A titrator's burette is changed by hand as one unit. This part carries its syringe and valve. Origin: syringe axis at the unit's underside; y to the rear; mm.

- Pump: the unit slides in from the front under two rails, 50.8 apart and 4.25 above the floor, in grooves 59.5 wide, to a stop at y 31.
- Ball plunger from below: 14 N, at (19.5, 25.5).
- Valve, from behind: 30 wide, 28 high, y -8 to 26, centred at z 121.5. Its round cover, 44.3 across, snaps in at y 28.
- From below: tinted tube 43 across, z 20.5 to 107; base 45.8 across, with side barbs 7.2 wide at z 6.
- Tube locks, left and right, centred at y 0, z 121.5: 22 across, each with a key 3 wide, reaching 12.5 down.
- Liquid at z 46.5 to 97.5 stays visible.
- The valve pushes up with 100 N, 200 N at stall.
- Titrant drips.
- 1,500 a year.

Syringe thrust enters at the valve and has to reach the pump's rails. Two ribs in the head stand 0.1 mm above the valve's front edge and take it. The wall leads it down to a flange 59 mm wide and 4 mm thick, which reaches 4.1 mm in under each rail.

- The casing is injection moulded in PP, which withstands drips of dilute acid and alkali.
- The bore narrows upward by 0.5 degrees so that its long core can be drawn. The wall grows from 2 mm at the foot to 3 mm.
- A window 22.5 mm wide, from z 28.5 to 104.5, shows the whole liquid column.
- The ball drops into a cone with flanks of 31 degrees. With 9 degrees for friction it lets go at 14 × tan 40 = 12 N.
- The lock seats are 22.8 mm across, with a notch for the key, so that a twisted hose can't turn the lock.
- Two side openings, 8 × 2 mm, catch the base's barbs.

The model, in build123d:

```python
"""Burette casing. The unit's underside, z 0 in the brief, lies at z 151.5 here."""

from functools import cache
from math import radians, sqrt, tan
from build123d import *

DRAFT = 0.6
LOW = (Align.CENTER, Align.CENTER, Align.MIN)
SIDES = (-1, 1)
FLANGE_HALF = 29.5
FLANGE_Y = (-26, 31)
FLANGE_Z = (151.5, 155.5)
DETENT_AT = (19.5, 25.5)
VALVE_Z = 273
CASING_R, CASING_BORE, BARREL_R = 25, 23, 21.7
SIGHT_W, SIGHT_Z = 22.5, (180, 256)
LOCK_HOLE = 22.8
VALVE_H = 14
VALVE_Y = (-8, 26)
LOCK_KEY = (3, 12.5)
BEAD, GROOVE = 0.3, 0.24


def slope(degrees):
    return tan(radians(degrees))


def facing_rear(y):
    """A plane across Y whose sketches read (x, z); a negative extrusion runs to the rear."""
    return Plane.XZ.offset(-y)


def pin(d, tip, root, draft=DRAFT):
    """A boss or a cored hole: d across at its tip, widening toward its root."""
    way = Vector(root) - Vector(tip)
    plane = Plane(tip, z_dir=way)
    if not draft:
        return Solid.make_cylinder(d / 2, way.length, plane)
    return Solid.make_cone(d / 2, d / 2 + way.length * slope(draft), way.length, plane)


def post(d, at, tip, root, draft=DRAFT):
    return pin(d, (*at, tip), (*at, root), draft)


def block(x, y, z):
    """A box between pairs of coordinates."""
    return Solid.make_box(*(abs(b - a) for a, b in (x, y, z)), Plane((min(x), min(y), min(z))))


def outline(points):
    """A face inside (u, v) corners; a third number rounds that corner."""
    with BuildSketch() as face:
        Polygon(*[p[:2] for p in points], align=None)
        for u, v, radius in (p for p in points if len(p) > 2):
            fillet(face.vertices().sort_by_distance((u, v, 0))[0], radius)
    shape = face.face()
    return shape if shape.normal_at().Z > 0 else -shape


def turned(profile, plane=Plane.XZ, axis=Axis.Z):
    """The solid of revolution of an (r, z) profile."""
    with BuildPart() as body:
        with BuildSketch(plane):
            add(outline(profile))
        revolve(axis=axis)
    return body.part


def across(face, plane=Plane.YZ, reach=300):
    """A side view drawn out both ways."""
    with BuildPart() as prism:
        with BuildSketch(plane):
            add(face)
        extrude(amount=reach, both=True)
    return prism.part


def about_valve(profile):
    """An (r, y) profile turned about the valve's axis."""
    return turned(profile, Plane.XY.offset(VALVE_Z), Axis((0, 0, VALVE_Z), (0, 1, 0)))


def brow(r):
    """The casing's forehead: round in plan and from the front, fuller over the crown."""
    k, w, full = 2 - sqrt(2), (1 + sqrt(2)) / 3, 2
    arc = [(1, 0, 1, sqrt(0.5)), (1, k, w, sqrt(0.5)), (k, 1, w, full), (0, 1, 1, full)]
    faces = [Face.make_bezier_surface([[(s * r * x, 0, r * z), (s * r * x, -r, r * z), (0, -r, 0)] for x, z, _, _ in arc], [[u, u * v, u] for _, _, u, v in arc]) for s in SIDES]
    for middle in ((0, -r, 0), (0, 0, r)):
        faces.append(Face(Wire([Edge.make_three_point_arc((-r, 0, 0), middle, (r, 0, 0)), Edge.make_line((r, 0, 0), (-r, 0, 0))])))
    return Solid(Shell(faces)).fix().moved(Location((0, 0, VALVE_Z)))


def casing_bore(z):
    return CASING_BORE - (z - FLANGE_Z[0]) * slope(0.5)


def casing_bore_solid(grow=0):
    return turned([(0, 140), (casing_bore(140) + grow, 140), (casing_bore(VALVE_Z) + grow, VALVE_Z), (0, VALVE_Z)])


def casing_head(r, end, draft):
    with BuildPart() as head:
        add(brow(r))
        add(about_valve([(0, 0), (r, 0), (r + end * slope(draft), end), (0, end)]))
    return head.part


def barrel_bore(y):
    return BARREL_R + y * slope(1)


BASE_BEAD_Z, COVER_BEAD_Y = FLANGE_Z[0] + 6, VALVE_Y[1] + 2
SNAP_WINDOWS = [block((s * 20, s * 60), (-4, 4), (BASE_BEAD_Z - 1, BASE_BEAD_Z + 1)) for s in SIDES]


def lock_seat(start, end):
    """The hole for a tube lock, with a notch below for its key."""
    half, reach = LOCK_KEY[0] / 2 + 0.15, LOCK_KEY[1] + 0.3
    return pin(LOCK_HOLE, (start, 0, VALVE_Z), (end, 0, VALVE_Z), 0) + block((start, end), (-half, half), (VALVE_Z - reach, VALVE_Z))


def bead(r, at, high=BEAD):
    """Corners of a snap bead on a wall of radius r, or of its groove."""
    return [(r, at - 1), (r + high, at - 0.3), (r + high, at + 0.3), (r, at + 1)]


def snap_groove(r, at):
    return [(0, at - 1), *bead(r - 0.03, at, GROOVE + 0.03), (0, at + 1)]


def thrust_rib(x):
    """It takes the piston's thrust from the valve's top."""
    with BuildPart() as web:
        for y in (-24, 20):
            fall = (y - VALVE_Y[0]) * slope(DRAFT)
            with BuildSketch(facing_rear(y)):
                with Locations((x, VALVE_Z + VALVE_H + 0.1 + fall)):
                    Rectangle(2 - 2 * fall, 14, align=(Align.CENTER, Align.MIN))
        loft(ruled=True)
        add(casing_head(BARREL_R + 1, FLANGE_Y[1], 0), mode=Mode.INTERSECT)
    return web.part


def casing_flange():
    (front, rear), (low, top), lean = FLANGE_Y, FLANGE_Z, slope(DRAFT)
    side = [(front, low), (rear - 2, low), (rear, low + 1.1), (rear, top - rear * lean), (0, top), (front, top + front * lean)]
    plan_view = [(s * (FLANGE_HALF - abs(y) * lean), y) for s in SIDES for y in (front, 0, rear)[::s]]
    return across(outline(side)) & across(outline(plan_view), Plane.XY)


@cache
def make_burette_casing():
    rear, low = FLANGE_Y[1], FLANGE_Z[0]
    with BuildPart() as casing:
        add(post(2 * CASING_R, (0, 0), low, VALVE_Z, 0))
        add(casing_head(CASING_R, rear, -DRAFT))
        add(casing_flange())
        add(casing_bore_solid(), mode=Mode.SUBTRACT)
        add(casing_head(BARREL_R, rear + 1, 1), mode=Mode.SUBTRACT)
        add([thrust_rib(s * 8) for s in SIDES])
        with BuildSketch(facing_rear(-15)):
            with Locations((0, sum(SIGHT_Z) / 2)):
                SlotOverall(SIGHT_Z[1] - SIGHT_Z[0], SIGHT_W, rotation=90)
        extrude(amount=12, taper=-1, mode=Mode.SUBTRACT)
        add(lock_seat(-30, 30), mode=Mode.SUBTRACT)
        add([*SNAP_WINDOWS, about_valve(snap_groove(barrel_bore(COVER_BEAD_Y), COVER_BEAD_Y))], mode=Mode.SUBTRACT)
        with Locations((*DETENT_AT, low)):
            Cone(2.1, 0.2, 1.15, align=LOW, mode=Mode.SUBTRACT)
    return casing.part


result = make_burette_casing()
```
